Last wheel in a toy's gear unit. It passes the drive to a removable shaft, 3.175 mm square, that comes in from the front and ends 10.6 mm deep. All depths are from the case's front face, on the wheel's own axis. The case offers a bore from 0.9 to 8.2 mm deep, 6.5 mm wide at the front and opening by 1.3° a side. The 0.9 mm in front of it belongs to a clip on the shaft, 7 mm across. An acetal pinion of 10 teeth, module 0.5 and profile shift +0.45, drives the wheel at 11.5 mm centres. Its teeth lie from 8.6 to 14.6 mm deep. On the same axis, a fixed 2 mm steel axle comes from the rear and ends at 11.8 mm. Its front end needs support from this part. Another gear turns on it from 14.6 mm on. Speed is 193 rpm, and a jam brings 0.14 N m. One per toy makes 50,000 a year.

The pinion is acetal, so the wheel is nylon, PA6, to keep like from running on like. At 11.5 mm centres it has 36 teeth, with a shift of -0.45 to suit the pinion. A jam loads a tooth with 0.14 N m / 9 mm = 16 N. The minus shift leaves a tooth only 0.76 mm thick at its root, and one tooth alone takes the load up to about 0.9 mm above that. Over 4 mm of width this makes 6 x 16 N x 0.9 mm / (4 mm x (0.76 mm)²) = 37 MPa. Moist nylon yields at some 45 MPa, so the teeth take a jam, but with little to spare.

A journal grows from the wheel's front, 6.4 mm at its tip and 7.7 mm long, with the bore's own taper. It runs in the case directly, without a bush. Inside it a square socket of 3.135 mm grips the shaft over 6.35 mm. A round mouth of 4.2 mm leads the shaft in and leaves about 1 mm of wall.

Behind, a small boss with a 2.08 mm bore runs on the end of the fixed axle and stops 0.15 mm short of the next gear. The rear face is sunk by 2 mm round it, so the hub doesn't become a thick lump that pulls the teeth out of round. The core forms journal and socket, and the gate is on the step round the rear boss, 12.6 mm deep. On the boss's end its vestige would rub on the next gear, only 0.15 mm away.

The model, in FreeCAD:

```python
"""Output gear. A square socket in front for the drive shaft; behind, a bore that carries the front end of the fixed axle."""

import math
import FreeCAD as App
import Part
from FreeCAD import Vector

P = 12.7  # the toy's grid
H = P / 2  # half of it, the length over which the socket grips
DEEP_DRAFT = 0.6
BOSS_DRAFT = 1.3
HOLE = 4.2
SHAFT = 3.175
SHAFT_CORNER = 0.5
SQUARE_TIGHT = SHAFT - 0.04
FINE = 0.5
WHEEL_TEETH = 36
FINE_SHIFT = 0.45
WHEEL_ADDENDUM = 1.05
LEAF_WIDE = 6
OUTPUT_WIDE = 4
OUTPUT_AT = 8.6
JOURNAL = 6.4
SOCKET_END = 10.6
OUTPUT_RECESS = 7
CLIP_ROOM = 0.9
GEAR_BORE = 2.08
FIRST_AXLE_AT = 11.8
Z = Vector(0, 0, 1)


def square_bore(size, depth):
    bore = Part.makeBox(size, size, depth, Vector(-size / 2, -size / 2, 0))
    corners = [e for e in bore.Edges if e.BoundBox.XLength < 0.01 and e.BoundBox.YLength < 0.01]
    return bore.makeFillet(SHAFT_CORNER, corners)


def spline(points):
    curve = Part.BSplineCurve()
    curve.interpolate(points)
    return curve.toShape()


def teeth(module, count, shift, addendum=1.0, dedendum=1.25):
    """A 20 degree involute outline with a tooth on +x."""
    alpha, pitch = math.radians(20), module * count / 2
    base, root, tip = pitch * math.cos(alpha), pitch - (dedendum - shift) * module, pitch + (addendum + shift) * module
    half = (math.pi / 2 + 2 * shift * math.tan(alpha) - 0.1) / count + math.tan(alpha) - alpha  # 0.1 module thin, for backlash
    flank = []
    for r in (base + (tip - base) * f for f in (0, 0.15, 0.4, 0.7, 1)):  # the base circle lies outside the root
        roll = math.acos(base / r)
        angle = half - math.tan(roll) + roll
        flank.append(Vector(r * math.cos(angle), r * math.sin(angle), 0))
    other = [Vector(p.x, -p.y, 0) for p in flank]
    foot, other_foot = flank[0] * (root / base), other[0] * (root / base)
    middle, step = math.pi / count, 2 * math.pi / count
    gap = Part.Arc(
        foot,
        Vector(root * math.cos(middle), root * math.sin(middle), 0),
        Vector(root * math.cos(step - half), root * math.sin(step - half), 0),
    )
    tooth = [
        Part.makeLine(other_foot, other[0]),
        spline(other),
        Part.makeLine(other[-1], flank[-1]),
        spline(flank[::-1]),
        Part.makeLine(flank[0], foot),
        gap.toShape(),
    ]
    outline = [e.rotated(Vector(0, 0, 0), Z, i * 360 / count) for i in range(count) for e in tooth]
    return Part.Face(Part.Wire(outline))


def post(diameter, height):
    """A drafted round post that stands on z = 0; the diameter is that of its tip."""
    draft = BOSS_DRAFT if height < P else DEEP_DRAFT
    return Part.makeCone(diameter / 2 + height * math.tan(math.radians(draft)), diameter / 2, height)


def journal(play=0):
    """The output gear's long front bearing, or, with play, its bore in the case."""
    bearing = post(JOURNAL + play, OUTPUT_AT - CLIP_ROOM + play)
    bearing.Placement = App.Placement(Vector(0, 0, OUTPUT_AT), App.Rotation(Vector(1, 0, 0), 180))
    return bearing


gear = teeth(FINE, WHEEL_TEETH, -FINE_SHIFT, WHEEL_ADDENDUM)
gear = gear.translated(Vector(0, 0, OUTPUT_AT)).extrude(Vector(0, 0, OUTPUT_WIDE))

recess_floor = Vector(0, 0, OUTPUT_AT + OUTPUT_WIDE - 2)
recess = Part.makeCylinder(OUTPUT_RECESS, 2, recess_floor).cut(Part.makeCylinder(JOURNAL / 2, 2, recess_floor))
gear = gear.cut(recess)

profile = Part.makePolygon([
    Vector(0, 0, OUTPUT_AT - 0.2),
    Vector(JOURNAL / 2 + 0.9, 0, OUTPUT_AT - 0.2),
    Vector(JOURNAL / 2 + 0.9, 0, OUTPUT_AT),
    Vector(2.1, 0, OUTPUT_AT + OUTPUT_WIDE),
    Vector(2.1, 0, OUTPUT_AT + LEAF_WIDE - 0.15),
    Vector(0, 0, OUTPUT_AT + LEAF_WIDE - 0.15),
    Vector(0, 0, OUTPUT_AT - 0.2),
])
hub = Part.Face(profile).revolve(Vector(0, 0, 0), Z, 360)
gear = gear.fuse(hub).fuse(journal()).removeSplitter()

front_edge = min(gear.Edges, key=lambda e: e.CenterOfMass.z)
gear = gear.makeChamfer(0.3, [front_edge])

gear = gear.cut(square_bore(SQUARE_TIGHT, SOCKET_END))
gear = gear.cut(post(HOLE, SOCKET_END - H))  # leads the shaft in
gear = gear.cut(Part.makeCylinder(GEAR_BORE / 2, H, Vector(0, 0, FIRST_AXLE_AT - 0.2)))

result = gear.removeSplitter()
Part.show(result)
```
